Two robot arms hang from the ends of a crossbar on top of a single post. Design the crossbar.

Datum: the post's axis, at the height of the crossbar's own axis. The post is a 133 mm round tube and comes up from below. At each end a round mounting plate, 180 mm across and 20 thick, is welded on. The plates' inner faces cross the crossbar's axis 290.7 mm to either side. The plates look outward and 15° down.

A loaded arm weighs 29 kg. Stretched sideways, it bends the crossbar at the post with 230 N m; stretched forward, it twists it with 120 N m. The hand is then 0.9 m away and should move by well under 0.1 mm through this part. It stands in a tea room in full view and is coated after welding. 50 are needed yearly.

Bending comes from one side and twist from the other, which suits a round tube. It also looks calm and has no corners to clean. I take 140 x 5 mm tube in S235, which welds well. Being slightly wider than the post, it lets the post's end saddle fully against it.

Strength is not the question: 230,000 / 69,100 = 3.3 MPa. Twist over the 224 mm from post to plate is 120,000 x 224 / (80,000 x 9.68 million) = 0.000035 rad, or 0.03 mm at the hand. Bending with the arm sideways gives at most 230,000 x 224 / (210,000 x 4.84 million) = 0.00005 rad, or about 0.05 mm.

The ends are mitred on the saw at 15°, so the plates sit flat and their angle comes from the cut, not from the welder. The tube is 581 mm long on its axis, 619 along the top and 544 underneath. A 10 mm hole at the middle of the underside vents it into the post.

CAD program (CadQuery, mm):

```python
"""Beam."""

import math
import cadquery as cq

MOUNT_X, MOUNT_TILT = 310, 15
BEAM_D = 140
COLUMN_WALL = 5
END_T = 20
BEAM_VENT = 10

# Half length on the axis, and what the tilted ends add to it at the top
half = MOUNT_X - END_T * math.cos(math.radians(MOUNT_TILT))
lean = BEAM_D / 2 * math.tan(math.radians(MOUNT_TILT))

tube = (
    cq.Workplane("YZ")
    .circle(BEAM_D / 2)
    .circle(BEAM_D / 2 - COLUMN_WALL)
    .extrude(MOUNT_X + END_T, both=True)
)

# Side view between the two end flanges
side_view = (
    cq.Workplane("XZ")
    .polyline([
        (-half + lean, -BEAM_D / 2),
        (half - lean, -BEAM_D / 2),
        (half + lean, BEAM_D / 2),
        (-half - lean, BEAM_D / 2),
    ])
    .close()
    .extrude(BEAM_D, both=True)
)

vent = (
    cq.Workplane("XY", origin=(0, 0, -BEAM_D / 2))
    .circle(BEAM_VENT / 2)
    .extrude(COLUMN_WALL + 1)
)

result = tube.intersect(side_view).cut(vent)
```
